Between two belt stages in a robot arm turns an upright 8 mm shaft. Design the bracket that holds it and lets the second belt be tensioned. Datum: shaft axis on the arm's seat, x towards the driven wheel, z up, mm.

- Two bearings, 8 x 16 x 5, carry the shaft; the upper one ends at z = 36.5.
- A pinion with a 22 mm hub and its flange fill z = 10.5 to 29.5. Its belt leaves towards +x and pulls up to 185 N at z = 23, besides its pretension.
- A 67 mm wheel turns above, from z = 37.5. Its belt pulls 54 N towards -x. It covers the seat's screws, but has six 10 mm holes on a 44 mm circle that pass a key to them.
- Seat: M4 threads at x = -16 and 5, y = ±18.5, reached from above. Travel ±1.5 along x.
- The seat's pocket runs from x = -27 to 16 and y = ±25.
- Yearly number: 1,000.

The pinion sits between the bearings, so neither belt pulls on a long overhang. That makes the bracket a C: two jaws joined by a back, open towards +x for the belt. It is milled from a 6061 block, and the window is cut last, while the block is still stiff for boring the seats.

The window runs from z = 10 to 30 and leaves 0.5 mm above and below the pinion. The back is 11 mm thick and stands 2 mm behind the hub. The bearings' middles are 28 mm apart; of the 185 N the upper one takes 185 x 17 / 28 = 112 N.

Both seats are 16 N7. The upper is 0.2 mm deeper than its bearing, so the pair is not pinched lengthwise. The foot is 6 mm thick, with slots for ±1.5 mm, and the body above it is only 26 mm wide, which leaves the screw heads free for a key.

The model, in build123d:

```python
"""Idler bracket."""

import math
from collections import namedtuple
from build123d import *

UP = (0, 0, 1)
DOWN = (0, 0, -1)
CUT = Mode.SUBTRACT
PITCH = {3: 0.5, 4: 0.7, 5: 0.8, 6: 1, 8: 1.25, 32: 1.5}
TAP_DRILL = {3: 2.5, 4: 3.3, 5: 4.2, 6: 5, 8: 6.8, 32: 30.5}
CLEARANCE = {3: 3.4, 4: 4.5, 5: 5.5, 6: 6.6, 8: 9}
RING_PRESS = 0.01  # of a tight bearing ring: N7 in a bore, k5 on a shaft
END_FLOAT = 0.2  # so that no pair of bearings is pinched lengthwise
LEAD_IN = 0.5
Holes = namedtuple("Holes", "spots way d depth through tap ream sink bore", defaults=(False, False, False, 0, (0, 0)))


def grid(xs, ys):
    return [(x, y) for x in xs for y in ys]


def pair(half, middle=0):
    return middle - half, middle + half


def oblong(x0, x1, y0, y1, r=0):
    """Corners (x, y, radius) of a rounded rectangle, anticlockwise."""
    return [(x0, y0, r), (x1, y0, r), (x1, y1, r), (x0, y1, r)]


def stadium(x0, x1, r, y=0):
    return oblong(x0 - r, x1 + r, y - r, y + r, r)


SLOT_TRAVEL = 1.5
IDLER_SPOTS = grid((-16, 5), pair(18.5))
B688 = (8, 16, 5)
IDLER_FOOT, IDLER_BODY = oblong(-24, 13, -24, 24, 4), [(-24, -13, 2), (13, -13, 13), (13, 13, 13), (-24, 13, 2)]
IDLER_FOOT_T, IDLER_H, IDLER_JAWS, IDLER_BACK, IDLER_LOW_SEAT = 6, 36.5, (10, 30), -13, 8.5  # from the bracket's foot
IDLER_WAY = Holes([(0, 0, IDLER_H)], DOWN, 14, IDLER_H, through=True)


def rounded_corners(corners):
    """For each corner (x, y, radius): where its arc starts, its middle, where it ends, and the radius, negative in a right turn."""
    arcs = []
    for k, (x, y, r) in enumerate(corners):
        here = Vector(x, y)
        back, ahead = ((Vector(*corners[i][:2]) - here).normalized() for i in (k - 1, (k + 1) % len(corners)))
        half = math.acos(back.dot(ahead)) / 2
        middle = here + (back + ahead).normalized() * (r / math.sin(half) - r)
        arcs.append((here + back * (r / math.tan(half)), middle, here + ahead * (r / math.tan(half)), math.copysign(r, ahead.cross(back).Z)))
    return arcs


def outline(corners, plane=Plane.XY):
    arcs = rounded_corners(corners)
    with BuildSketch(plane) as sketch:
        with BuildLine():
            for (start, middle, end, r), (following, *_) in zip(arcs, arcs[1:] + arcs[:1]):
                if r:
                    ThreePointArc(start, middle, end)
                if (following - end).length > 1e-6:
                    Line(end, following)
        make_face()
    return sketch.sketch


def prism(corners, z0, z1, mode=Mode.ADD, draft=0, plane=Plane.XY):
    """An outline extruded from z0 to z1, narrowing by its draft."""
    return extrude(outline(corners, plane.offset(z0)), z1 - z0, taper=draft, mode=mode)


def turned(profile, mode=Mode.ADD, x=0):
    """A profile of (radius, z) revolved about the upright axis at x."""
    with BuildSketch(Plane.XZ) as sketch:
        Polygon(*[(x + r, z) for r, z in profile], align=None)
    return revolve(sketch.sketch, Axis((x, 0, 0), UP), mode=mode)


def seat(d, mouth, way, depth):
    """Cuts a flat-bottomed bore with its lead-in."""
    with BuildPart() as tool:
        turned([(0, 0), (d / 2 + LEAD_IN, 0), (d / 2, LEAD_IN), (d / 2, depth), (0, depth)])
    with Locations(Plane(mouth, z_dir=way)):
        add(tool.part, mode=CUT)


def drill_size(holes):
    """Diameter and full-diameter depth of the drill that starts a hole."""
    if holes.tap:
        return TAP_DRILL[holes.d], holes.depth + 3 * PITCH[holes.d] * (not holes.through)
    if holes.ream:
        return round(holes.d - 0.2, 1), holes.depth + (not holes.through)
    return holes.d, holes.depth


def drill(*sets):
    for holes in sets:
        r, (core, deep) = holes.d / 2, drill_size(holes)
        mouth = [(r, 0)]
        if holes.sink:
            mouth = [(holes.sink / 2, 0), (r, holes.sink / 2 - r)]
        if holes.bore[0]:
            mouth = [(holes.bore[0] / 2, 0), (holes.bore[0] / 2, holes.bore[1]), (r, holes.bore[1])]
        run_on = [(core / 2, holes.depth), (core / 2, deep)] if deep > holes.depth else []
        with BuildPart() as tool:
            turned([(0, 0), *mouth, (r, holes.depth), *run_on, (0, deep + 0.3 * core * (not holes.through))])
        with Locations(*[Plane(spot, z_dir=holes.way) for spot in holes.spots]):
            add(tool.part, mode=CUT)


def slots(spots, z0, z1):
    for x, y in spots:
        prism(stadium(*pair(SLOT_TRAVEL, x), CLEARANCE[4] / 2, y), z0, z1, CUT)


with BuildPart() as bracket:
    prism(IDLER_FOOT, 0, IDLER_FOOT_T)
    prism(IDLER_BODY, IDLER_FOOT_T, IDLER_H)
    prism(oblong(IDLER_BACK, 20, -20, 20), *IDLER_JAWS, CUT)
    slots(IDLER_SPOTS, 0, IDLER_FOOT_T)
    drill(IDLER_WAY)
    seat(B688[1] - RING_PRESS, (0, 0, 0), UP, IDLER_LOW_SEAT)  # 16 N7
    seat(B688[1] - RING_PRESS, (0, 0, IDLER_H), DOWN, B688[2] + END_FLOAT)

result = bracket.part
```
